Please design the lid over two live screw terminals on a transformer's top. An inspector must be able to see the screws through it, lift it off by fingernail and lock it with a seal wire.

Datum: centre of the opening, on the seat. The opening is 22 x 28 mm and 10.3 deep. The recess round it leaves 17.7 mm to the left, 18 to the right and 14.2 to front and rear. Front and rear it has notches 8.4 mm wide, 3.7 deep, open to the case faces 16 mm out.

A barrier 2.6 mm thick crosses the middle. Its ends stand at x ±8.6 and are undercut by 0.7 mm from 8.4 mm down. Its top is 3.4 mm below the seat. From it a lug, 5 x 2.6 mm, rises 3 mm above the seat, with a 1.6 mm wire hole centred 0.7 below it.

Flame resistance is needed. 20,000 a year.

Clear, flame-retardant polycarbonate lets the screws be seen and bends without cracking. It is moulded in a polished two-plate tool.

The plate is 35 x 28 x 1.5 mm. Two hooks, 1.2 mm thick and 10.1 mm long, catch the barrier's undercuts by 0.5 mm. Over a lever of 8.7 mm that strains the root by about 1.3%. Steep ramps let the hooks slip off under a pull; I reckon on some 27 N with friction of 0.2, to be tested. Openings in the plate above the barbs let the tool form them without slides.

Tabs 8 mm wide drop 3 mm into the notches and leave 0.7 mm below for a fingernail.

A round cup, 13 mm across, sinks 2 mm below the seat, and the lug passes through its floor. This puts the wire hole above the floor, so a seal wire stops the cover from rising.

CAD program (CadQuery, mm):

```python
"""Terminal cover."""

from math import radians, tan
import cadquery as cq

DEPTH = 32
DRAFT = 0.6
PLAY = 0.2
COVER_L, COVER_W, COVER_T, COVER_R, COVER_EDGE, TAB_W, TAB_DROP = 35, 28, 1.5, 1.5, 0.3, 8, 3
CUP_D, CUP_DROP, CUP_WALL, KEYWAY_W = 13, 2, 1.2, 5
LUG_W = 5
LUG_T = 2.6
HOOK_X, HOOK_T, HOOK_L, BARB, BARB_DROP, BARB_ANGLE = 8.8, 1.2, 10.1, 0.7, 8.7, 60
BARB_RISE = BARB / tan(radians(BARB_ANGLE))


def cover_hollow():
    """The round recess for the seal, the slot for the lug and a keyway over each hook."""
    recess = (
        cq.Workplane("XY", origin=(0, 0, COVER_T))
        .circle(CUP_D / 2)
        .extrude(-COVER_T - CUP_DROP, taper=2)
    )
    slot = (
        cq.Workplane("XY", origin=(0, 0, -CUP_DROP))
        .rect(LUG_W + 3 * PLAY, LUG_T + 2 * PLAY)
        .extrude(-CUP_WALL)
    )
    # The keyways are drawn at their wide end, on top of the cover
    height = BARB_DROP + COVER_T
    spread = height * tan(radians(DRAFT))
    inner = CUP_D / 2 - CUP_WALL
    keyways = (
        cq.Workplane("XY", origin=(0, 0, COVER_T))
        .rarray(inner + HOOK_X, 1, 2, 1)
        .rect(HOOK_X - inner + 2 * spread, KEYWAY_W + 2 * spread)
        .extrude(-height, taper=DRAFT)
    )
    return recess.union(slot).union(keyways)


cover = (
    cq.Workplane("XY")
    .rect(COVER_L, COVER_W)
    .extrude(COVER_T)
    .edges("|Z")
    .fillet(COVER_R)
    .union(cq.Workplane("XY").rect(TAB_W, DEPTH).extrude(COVER_T))
    .faces(">Z")
    .edges()
    .chamfer(COVER_EDGE)
)
tabs = (
    cq.Workplane("XY")
    .rarray(1, DEPTH - COVER_T, 1, 2)
    .rect(TAB_W, COVER_T)
    .extrude(-TAB_DROP, taper=1)
)
cup = cq.Workplane("XY").circle(CUP_D / 2 + CUP_WALL).extrude(-CUP_DROP - CUP_WALL, taper=2)
cover = cover.union(tabs).union(cup).cut(cover_hollow())

# Snap hooks, with a lead-in below the barb and a steep ramp above it
lean = BARB_DROP * tan(radians(DRAFT))
hooks = (
    cq.Workplane("XZ")
    .polyline([
        (HOOK_X + lean, 0), (HOOK_X, BARB_RISE - BARB_DROP), (HOOK_X - BARB, -BARB_DROP), (HOOK_X + PLAY / 2, -HOOK_L),
        (HOOK_X + HOOK_T, -HOOK_L), (HOOK_X + HOOK_T + PLAY, 0),
    ])
    .close()
    .extrude(KEYWAY_W, both=True)
    .mirror("YZ", union=True)
    .intersect(
        cq.Workplane("XY").rect(COVER_L, KEYWAY_W - 2 * PLAY).extrude(-HOOK_L, taper=DRAFT)
    )
)

result = cover.union(hooks)
```
